A bought Wi-Fi board, 24 × 18 mm, 2 g and flat underneath, has no screw holes and must be held on the flat plastic floor of a toy drone. With the middle of the board as datum, the floor is free for 12 mm to each side and 9 mm to front and rear, and the board's underside may stand up to 2 mm above it. A hard landing brings about 360 m/s², the motors shake the floor all through the flight, and the drone is made 100,000 times a year.

The board needs a hold over its flat side that the motors' shaking can't work loose. Double-sided foam tape gives it in one piece, with no screws and no change to the bought board. A steel-rule die cuts it from the roll, which is quick and needs only a cheap tool.

The pad is 15 mm square and 1 mm thick, with corners rounded to 1 mm so that they don't lift. It leaves 4.5 mm of the board free at each side and 1.5 mm at front and rear, so it need not be placed exactly to stay hidden.

A landing the right way up presses the board onto the pad, but one as hard on the drone's back pulls with 0.002 × 360 = 0.7 N. Over 224 mm² that is 3 kPa, which is little for an adhesive foam tape. The 1 mm thickness also takes up small unevenness of the floor and keeps the board within its 2 mm of height.

The pad doesn't keep the shaking off the board. With a foam modulus of about 0.3 MPa its stiffness is 0.3 × 224 / 1 = 67 N/mm, on which 2 g swings at about 900 Hz. The motors turn at up to 550 Hz, too slow for the foam to isolate, so the board shakes with the floor.

The model, in CadQuery:

```python
"""Foam pad. Double-sided foam tape."""

import cadquery as cq

PAD_SIZE = 15
PAD_T = 1

pad = (
    cq.Workplane("XY")
    .rect(PAD_SIZE, PAD_SIZE)
    .extrude(PAD_T)
    .edges("|Z")
    .fillet(1)
)

result = pad
```
